- Stops a peristaltic pump from dragging its soft tube along. Both legs of the tube leave to the rear.
- Datum: rotor axis, on the face of the pump's base plate.
- The tube is 3 mm across, with glued collars 6 mm across and 4 long. Its legs lie 9.5 mm off the plate. They converge, each leaning 15 degrees, and 25 mm behind the axis they pass 8.3 mm above and below it.
- A thicker, soft tube of 4.5 mm must also go in. Tubes are changed by hand.
- Pull on a tube: up to 25 N.
- Two M3 screws, 14.75 mm behind the axis, 13.4 mm above and below.
- The rotor is 30 mm across and starts 0.5 mm off the plate.
- An opened latch, pointing rearward, must come to rest on the holder's edge 17.5 mm above the axis.
- 800 a year; acid splashes.

The tube has to drop in by hand and then resist a pull along its length. An upright wall with two open slots does this: the tube enters from outside, and its collar hooks behind the wall.

The slots are 3.8 mm wide. That passes the 3 mm tube, stops the 6 mm collar, and lets the soft 4.5 mm tube be pushed in. They end round at the tube's height.

Wall and foot are one piece of 2 mm 5052 sheet, laser cut and bent once. A pull of 25 N at 9.5 mm height bends the 35 x 2 mm root with 25·9.5/23.3 = 10 MPa.

The width of 35 mm puts the upper edge 17.5 mm above the axis, where the open latch comes to rest. The foot lies at the rotor's level, so it is cut back on a radius of 15.8 mm and clears the rotor by 0.8 mm.

The part in CadQuery (millimetres):

```python
"""Tube holder."""

import math
import cadquery as cq

CLEAR = {2: 2.4, 2.5: 2.9, 3: 3.4, 4: 4.5}
GEAR_OFFSET = 7
GEAR_RING = 31
GEAR_SCREWS = [(-GEAR_OFFSET + GEAR_RING / 2 * math.cos(math.radians(a)), GEAR_RING / 2 * math.sin(math.radians(a))) for a in (60, -60, 120, -120)]
PUMP_PLATE_T = 4
ROTOR_D = 30
ROTOR_ZS = (4.5, 9, 18, 22)
TUBE_Z = (ROTOR_ZS[1] + ROTOR_ZS[2]) / 2
ROLLER_D = 6
ROLLER_R = 10.7
PINCH = 1.6
TUBE_LEAN = 15
TRACK_R = ROLLER_R + ROLLER_D / 2 + PINCH
TUBE_R = TRACK_R - PINCH / 2
HOLDER_X, TUBE_HOLDER_T, TUBE_HOLDER_W, TUBE_HOLDER_TOP = -26, 2, 35, 18
TUBE_SLOT_W = 3.8
TUBE_SLOT_Y = TUBE_R / math.cos(math.radians(TUBE_LEAN)) + (HOLDER_X + TUBE_HOLDER_T / 2) * math.tan(math.radians(TUBE_LEAN))


def make_tube_holder():
    """Its foot lies on the pump plate, z = 0. The tube's collars hook behind its two slots."""
    t, knee, half = TUBE_HOLDER_T, 2 * TUBE_HOLDER_T, TUBE_HOLDER_W / 2
    x, top, low = HOLDER_X + knee, TUBE_HOLDER_TOP - PUMP_PLATE_T, TUBE_Z - PUMP_PLATE_T
    return (
        cq.Workplane("XZ")
        .moveTo(-10, 0)
        .lineTo(x, 0)
        .tangentArcPoint((HOLDER_X, knee), relative=False)
        .lineTo(HOLDER_X, top)
        .lineTo(HOLDER_X + t, top)
        .lineTo(HOLDER_X + t, knee)
        .tangentArcPoint((x, t), relative=False)
        .lineTo(-10, t)
        .close()
        .extrude(half, both=True)
        .edges("(|Z and >X) or (|X and >Z)")
        .fillet(2)
        .copyWorkplane(cq.Workplane("XY"))
        .circle(ROTOR_D / 2 + 0.8)
        .cutThruAll()
        .copyWorkplane(cq.Workplane("XY"))
        .pushPoints(GEAR_SCREWS[2:])
        .circle(CLEAR[3] / 2)
        .cutThruAll()
        .copyWorkplane(cq.Workplane("YZ"))
        .pushPoints([(s * TUBE_SLOT_Y, top) for s in (-1, 1)])
        .slot2D(2 * (top - low) + TUBE_SLOT_W, TUBE_SLOT_W, 90)
        .cutThruAll()
    )


result = make_tube_holder()
```
